This piece joins the first turning housing of a hollow robot wrist to its ring gear, and carries the bearing of a second gear tube inside. Datum: rear face of the main bearing's inner ring, Z = 0, plus toward the housing.

- Housing: bore 154 mm, mouth at Z +0.3; twelve M4 threads on a 162 circle, from 15° on, and on the same circle four dowel holes of 4.05, at 0, 90, 180 and 240°.
- Main bearing's inner ring, bore 170, must be clamped against the housing. A fixed ring of 188 bore surrounds this place back to Z −5.
- Ring gear: pilot bore 223, 3.5 deep, front face at Z −12; eight M4 holes on a 231 circle, and on the same circle two dowel holes of 4.05, at 22.5 and 202.5°. Its pinion turns behind the hub, from Z −16 back.
- Inner bearing: 146 outside, 8 wide, rear face at Z −8, to be clamped from the front. Its turning ring reaches 138.
- Casing bore 244.
- 410 N m peak. Grease; 400 a year.

All interfaces share one axis, so the hub is turned from C45, with spigot, bearing seat and thread in one chucking.

A spigot of 154 centres it in the housing. The face beside it reaches radius 89.5 and presses on the main bearing's ring. As that ring stands 0.3 proud, the screws squeeze it and not the housing. Twelve M4 at 4 kN grip at the ring's face, at a mean radius of 87: 12 × 4 × 0.15 × 87 = 626 N m, above the peak. Four unevenly spaced dowels allow one position only.

The inner bearing's seat is 7.5 deep for a ring of 8, so a threaded ring, M148 × 1 in the spigot, clamps it. Steel matters here: only 3 mm of wall stands outside that thread. The bore of 141 clears the turning ring.

Behind, a flange 240 across and 6 thick takes the ring gear on a 223 pilot. It passes the fixed ring with 1 mm and the casing with 2.

The part in FreeCAD (millimetres):

```python
"""Wrist hub. The brief's datum, Z = 0, lies at Z = -74 here (ROOT_END); plus is toward the housing in both."""

import FreeCAD as App
import Part
from FreeCAD import Vector
import math


def polar(r, angle):
    return r * math.cos(math.radians(angle)), r * math.sin(math.radians(angle))


def circle_of(r, count, start=0):
    return [polar(r, start + 360 * k / count) for k in range(count)]


def from_above(z, points):
    return [App.Placement(Vector(x, y, z), App.Rotation()) for x, y in points]


def from_below(z, points):
    return [App.Placement(Vector(x, y, z), App.Rotation(Vector(1, 0, 0), 180)) for x, y in points]


def chamfered(section):
    """The corners of a turned section, with its chamfers cut."""
    points = []
    for before, corner, after in zip([section[-1], *section], section, [*section[1:], section[0]]):
        at = Vector(corner[0], 0, corner[1])
        if len(corner) > 2:
            for n in (before, after):
                points.append(at + (Vector(n[0], 0, n[1]) - at).normalize() * corner[2])
        else:
            points.append(at)
    return points


def turned(section):
    """Revolves a section about Z."""
    points = chamfered(section)
    half = Part.Face(Part.makePolygon(points + [points[0]]))
    return half.revolve(Vector(0, 0, 0), Vector(0, 0, 1), 360)


def drilled(places, section):
    """Like holes. Each place is a mouth, with Z out of the metal."""
    hole = turned(section)
    return [hole.transformed(p.toMatrix()) for p in places]


def tapped(places, d, length):
    return drilled(places, [(0, 0), (d / 2, 0), (d / 2, -length), (0, -length)])


def passing(places, d, depth, recess):
    r, wide = CLEARANCE[d] / 2, COUNTERBORE[d] / 2
    return drilled(places, [(0, 0), (wide, 0), (wide, -recess), (r, -recess), (r, -depth), (0, -depth)])


def reamed(places, d, depth, point=140):    # point: angle of the drill
    full = depth - UNREAMED
    drill = d - 0.1
    tip = depth + drill / 2 / math.tan(math.radians(point / 2))
    return drilled(places, [(0, 0), (d / 2, 0), (d / 2, -full), (drill / 2, -full), (drill / 2, -depth), (0, -tip)])


CLEARANCE = {3: 3.4, 4: 4.5, 5: 5.5, 6: 6.6, 8: 9, 10: 11, 12: 13.5, 16: 17.5, 20: 22}
COUNTERBORE = {4: 8, 5: 10, 6: 11, 8: 14}
FIT = 0.02        # a side, off every pilot
LEAD = 0.5        # lead-in chamfers
UNREAMED = 0.5    # at the floor of a reamed hole
GEAR_PILOT = 3
ROLL_BEARING = (65, 73, 8)
ROOT_END = -74
HUB_BACK = -89
RING_R = 120
RING_PILOT_R, RING_SEAT, HUB_FLANGE = 111.5, HUB_BACK + GEAR_PILOT, 6
NEST = ROOT_END - ROLL_BEARING[2]                          # rear face of the inner bearing
ROOT_BORE_R = 77
ROOT_SCREWS = circle_of(81, 12, 15)
RING_SCREWS = circle_of(115.5, 8)
RING_DOWELS = circle_of(115.5, 2, 22.5)
GEAR_DOWEL = (4, 12)
ROOT_DOWELS = [polar(81, a) for a in (0, 90, 180, 240)]
LOCK_R = 74
LOCK_PROUD = 0.5
LOCK_MOUTH = 7
LOCK_RELIEF_R = 74.25
LOCK_RELIEF = 2


def dowel_holes(places):
    return reamed(places, GEAR_DOWEL[0], GEAR_DOWEL[1] / 2 + 3)


HUB_HOLES = [*passing(from_below(HUB_BACK, ROOT_SCREWS), 4, ROOT_END - HUB_BACK, recess=7),
             *tapped(from_below(RING_SEAT, RING_SCREWS), 4, HUB_FLANGE),
             *dowel_holes(from_below(RING_SEAT, RING_DOWELS)),
             *dowel_holes(from_above(ROOT_END, ROOT_DOWELS))]
WRIST_HUB = [(70.5, HUB_BACK, LEAD), (RING_PILOT_R - FIT, HUB_BACK, LEAD), (RING_PILOT_R - FIT, RING_SEAT),
             (RING_R, RING_SEAT, LEAD), (RING_R, RING_SEAT + HUB_FLANGE, LEAD),
             (89.5, RING_SEAT + HUB_FLANGE), (89.5, ROOT_END), (ROOT_BORE_R - FIT, ROOT_END),
             (ROOT_BORE_R - FIT, ROOT_END + LOCK_MOUTH, LEAD), (LOCK_R, ROOT_END + LOCK_MOUTH, LEAD),
             # thread relief
             (LOCK_R, ROOT_END - LOCK_PROUD + LOCK_RELIEF), (LOCK_RELIEF_R, ROOT_END - LOCK_PROUD + LOCK_RELIEF),
             (LOCK_RELIEF_R, ROOT_END - LOCK_PROUD),
             (ROLL_BEARING[1], ROOT_END - LOCK_PROUD, LEAD), (ROLL_BEARING[1], NEST), (70.5, NEST)]

hub = turned(WRIST_HUB)

result = hub.cut(HUB_HOLES)
Part.show(result)
```
